On one side of a tilting camera head, a wiring harness leaves through the hollow shaft, and the bearing there needs a holder. Take the outer face of the arm's 2 mm steel sheet as zero, outward positive. The sheet has a 25 mm bore on the tilt axis, open at the top through a 15 mm slot by which the shaft drops in, and M3 tapped holes on a 17.5 mm radius, at 45° and 225° from level.

The bearing is 12 x 21 x 5 mm, and its inner face lies at -6.5 mm. A 14 mm shaft shoulder turns just inside it, and a circlip on the shaft just outside. A sensor inside the arm comes within 13 mm of the axis. Outside, a plastic cover is held by two 2.2 mm tapping screws, level with the axis and 17.5 mm to each side; it rests at +7 mm. The head can be pushed with 100 N, radially or inward along the axis. We make 20,000 cameras a year, each with one holder.

The bearing lies mostly inside the arm, so the holder is a flange outside with a hub reaching in through the bore. Glass-filled PBT is stiff and keeps its size. It is moulded, and the bearing's bore is finished by boring.

The hub is 24.75 mm across at its tip, drafted to 24.9 mm at the flange. The 25 mm bore centres it, and it stays inside the sensor's 13 mm. That leaves a wall of 1.9 mm round the bearing, whose seat is 20.98 mm, lightly pressed, with a short lead-in.

An inward push drives the bearing against a floor 1.5 mm thick. Its 18.5 mm hole clears the turning shoulder.

The flange is 42 mm across and 3 mm thick. Two pads rise to 4 mm for the M3 screws, with 3.6 mm holes so that the hub, not the screws, sets the position. Two bosses rise to 7 mm for the cover, with 1.7 mm pilots.

The model, in FreeCAD:

```python
"""Cable seat."""

import math

import FreeCAD as App
import Part
from FreeCAD import Vector


def tan(angle):
    return math.tan(math.radians(angle))


def polar(r, angle):
    return r * math.cos(math.radians(angle)), r * math.sin(math.radians(angle))


CRADLE_X = 35
BEARING_OD = 21
BEARING_W = 5
SHOULDER_D = 18.5
TIGHT = -0.02
BREAK = 0.3
STUB = (6.2, 10.8, BEARING_W)
CABLE_STUB = (3, 5.5, BEARING_W)
SEAT_R, SEAT_T, SEAT_PAD, SEAT_L, SEAT_HUB, SEAT_LEAD, SEAT_CLEAR = 21, 3, 4, 7, 25, 0.4, 3.6
SEAT_SCREWS, CAP_SCREWS = ([polar(17.5, a), polar(17.5, a + 180)] for a in (45, 0))
FRAME_X = 50
FLOORS = [CRADLE_X + sum(stub[:2]) - FRAME_X for stub in (STUB, CABLE_STUB)]  # the tilt bearings' inner faces, from the frame's outside


def pin(d, tip, root, draft=0.5):
    """A drafted boss or core pin along z, d across at its tip."""
    wide = d / 2 + abs(root - tip) * tan(draft)
    return Part.makeCone(d / 2, wide, abs(root - tip), Vector(0, 0, tip), Vector(0, 0, root - tip))


def bearing_seat(floor, hub):
    """A flange that lies on the frame at z = 0, centred in its bore; the bearing is pressed in past a lead-in, down to that floor."""
    mouth = floor + BEARING_W
    seat = Part.makeCylinder(SEAT_R, SEAT_T).fuse(hub).removeSplitter()
    rim = min(seat.Edges, key=lambda e: e.CenterOfMass.z)
    seat = seat.makeChamfer(BREAK, [rim])
    bosses, holes = [], []
    for places, d, top, hole in ((CAP_SCREWS, 5, SEAT_L, 1.7), (SEAT_SCREWS, 6.4, SEAT_PAD, SEAT_CLEAR)):
        boss = pin(d, top, SEAT_T, 1)
        for x, y in places:
            bosses.append(boss.translated(Vector(x, y, 0)))
            holes.append(Part.makeCylinder(hole / 2, SEAT_L + 2, Vector(x, y, -1)))
    seat = seat.multiFuse(bosses)
    for hole in holes:
        seat = seat.cut(hole)
    bottom = floor - 2
    seat = seat.cut(Part.makeCylinder(SHOULDER_D / 2, SEAT_L + 1 - bottom, Vector(0, 0, bottom)))
    r, lead = (BEARING_OD + TIGHT) / 2, SEAT_LEAD * tan(30)
    bore = Part.makeCylinder(r, BEARING_W - SEAT_LEAD, Vector(0, 0, floor)).multiFuse([
        Part.makeCone(r, r + lead, SEAT_LEAD, Vector(0, 0, mouth - SEAT_LEAD)),
        Part.makeCone(r + lead, r + lead + 0.1, SEAT_L + 1 - mouth, Vector(0, 0, mouth)),
    ])
    return seat.cut(bore).removeSplitter()


result = bearing_seat(FLOORS[1], pin(SEAT_HUB - 0.25, FLOORS[1] - 1.5, 0))
Part.show(result)
```
